We need a holder for the battery of an indoor delivery robot, 2,000 a year. Datum: top of the base plate, on the centreline, 5.5 mm straight above the wheels' axis; x forward.

The pack is 218 x 140 x 92 mm, 4.5 kg, and lies from x -234 to -16. It slides in from the rear and needs about 2 mm of room for foam pads. A closing plate goes on behind it with two M4 screws at y ±30, z 108. Van bumps reach 3 g in any direction, or 132 N.

The base plate offers M4 nuts at x -221 and -58, y ±86. Castor nuts, 11 across and 4 high, stand at x -202 and -158, y ±84. The deck above is at z 120. With the pack out, a key from below must reach deck screws at x -166 and -82, y ±40. Cables run along the top at y ±58. Stay within y ±100 and x -240 to 0.

The pack must slide in and then be held on every side, so the cage is a tunnel: a top-hat section bent from 2 mm aluminium sheet, light and bare indoors. Inside it is 144 wide and 94 high, which leaves 2 mm at each side and above.

A 30 mm tab bent down at the front stops the pack. At 3 g, 132 N acting about 16 mm below the bend gives 106 MPa, against roughly 190 at yield. Two tabs bent up at the rear carry nuts for the closing plate.

The feet and the lowest 8 mm of the walls are cut away for 60 mm over the castor nuts. Two windows of 66 x 96 in the top let the key through to the deck screws. They leave a strip about 26 mm wide along each side, where the cables can be tied.

The part in build123d (millimetres):

```python
"""Battery cage. A tunnel on the base plate. The battery slides in from the rear, up to the front tab.
Here z = 0 is the floor; the brief's datum, the top of the base plate, lies at z = 88."""

from build123d import *

SIDES = (1, -1)  # left, right
FORE = (1, 0, 0)
AFT = (-1, 0, 0)
UP = (0, 0, 1)
ON_BASE = (Align.CENTER, Align.CENTER, Align.MIN)
BASE_Z = 85
BASE_T = 3
SHEET_T = 2
BASE_TOP = BASE_Z + BASE_T
CASTOR_X = 180
CASTOR_HOLES = 44
BATTERY, BATTERY_X, CAGE_FEET = (218, 140, 92), -125, [(x, s * 86) for x in (-221, -58) for s in SIDES]
CAGE_PLAY = 2
KEEPER_Y = 30
KEEPER_HOLE = 13
CAGE_Z, CAGE_Y = BASE_TOP + BATTERY[2] + CAGE_PLAY, BATTERY[1] / 2 + CAGE_PLAY  # the cage's inner faces
CAGE_FRONT, CAGE_REAR = (BATTERY_X + s * (BATTERY[0] / 2 + CAGE_PLAY) for s in SIDES)
TAB_W = 20
TAB_HOLE = 17
TAB_END = 9
CLEAR = {3: 3.4, 4: 4.5, 5: 5.5, 6: 6.6}
CLINCH = {3: (4.2, 6.3, 1.5), 4: (5.4, 7.9, 2), 5: (6.4, 8.7, 2), 6: (8.7, 11, 4)}  # hole, body, height of self-clinching nuts


def both(*points):
    """Each point on the left, then its twin on the right."""
    return [(p[0], s * p[1], *p[2:]) for p in points for s in SIDES]


def outline(points):
    """A face from corners (x, y) or (x, y, radius)."""
    face = Face(Wire.make_polygon([p[:2] for p in points]))
    for x, y, radius in (p for p in points if len(p) == 3):
        face = face.fillet_2d(radius, [face.vertices().sort_by_distance((x, y, 0))[0]])
    return face if face.normal_at().Z > 0 else -face


def block(x0, x1, y0, y1, z0, z1):
    return Solid.make_box(x1 - x0, y1 - y0, z1 - z0, Plane((x0, y0, z0)))


def holes(points, d, z0, z1):
    """Upright holes in the piece being built."""
    add([Solid.make_cylinder(d / 2, z1 - z0, Plane((x, y, z0))) for x, y in points], mode=Mode.SUBTRACT)


def cross_holes(points, way, d, reach=6):
    """Holes along a way, reaching as far to each side of their points."""
    add([Solid.make_cylinder(d / 2, 2 * reach, Plane(Vector(p) - Vector(way) * reach, z_dir=way)) for p in points], mode=Mode.SUBTRACT)


def fold(plane, line, t, width, radius=None):
    """Bent sheet along a middle line in the plane, as wide to each side of it."""
    points, radius, faces = [Vector(p) for p in line], radius or t, {1: [], -1: []}
    for k, p in enumerate(points):
        a, b = ((points[j + 1] - points[j]).normalized() for j in (max(k - 1, 0), min(k, len(points) - 2)))
        mitre = Vector(-a.Y - b.Y, a.X + b.X) / (1 + a.dot(b)) * t / 2
        for side, face in faces.items():
            corner = p + mitre * side
            face.append((corner.X, corner.Y, radius + t * (side * a.cross(b).Z < 0))[:3 if 0 < k < len(points) - 1 else 2])
    add(Solid.extrude(plane.offset(-width / 2) * outline(faces[1] + faces[-1][::-1]), plane.z_dir * width))


def tabs(points, z, t, way, rise, hole, width=TAB_W, radius=None, height=TAB_HOLE, relief=70):
    """Relieved tabs, bent up (1) or down (-1) from a plate whose underside is at z; the points lie on their outer faces."""
    bend = t + (radius or t)
    for x, y in points:
        side = Plane((x, y, z + t / 2), x_dir=way, z_dir=Vector(way).cross(Vector(UP)))
        add(side * block(-bend - t, relief, -t / 2, t / 2, -width / 2 - t, width / 2 + t), mode=Mode.SUBTRACT)
        fold(side, [(-bend - 2 * t, 0), (-t / 2, 0), (-t / 2, rise * (height + TAB_END))], t, width, radius)
        if hole:
            cross_holes([side.origin + Vector(0, 0, rise * height)], way, hole)


def hat(half_top, half_feet, z_feet, z_top):
    """The middle line of a top-hat section, from the undersides of its feet and its top."""
    low, high = z_feet + SHEET_T / 2, z_top + SHEET_T / 2
    return [(-half_feet, low), (-half_top, low), (-half_top, high), (half_top, high), (half_top, low), (half_feet, low)]


with BuildPart() as cage:
    fold(Plane.YZ.offset(BATTERY_X), hat(CAGE_Y + SHEET_T / 2, 95, BASE_TOP, CAGE_Z), SHEET_T, CAGE_FRONT - CAGE_REAR - 12)
    holes(CAGE_FEET, CLEAR[4], BASE_TOP, BASE_TOP + SHEET_T)
    with Locations((-CASTOR_X, 0, BASE_TOP)):
        Box(CASTOR_HOLES + 16, 200, 4 * SHEET_T, align=ON_BASE, mode=Mode.SUBTRACT)  # over the castors' nuts
    tabs([(CAGE_FRONT + SHEET_T, 0)], CAGE_Z, SHEET_T, FORE, -1, None, width=30)
    tabs(both((CAGE_REAR, KEEPER_Y)), CAGE_Z, SHEET_T, AFT, 1, CLINCH[4][0], height=KEEPER_HOLE)
    with BuildSketch(Plane.XY.offset(CAGE_Z)):
        with Locations((BATTERY_X, 0)), GridLocations(84, 0, 2, 1):
            RectangleRounded(66, 96, 10)
    extrude(amount=SHEET_T, mode=Mode.SUBTRACT)

result = cage.part
```
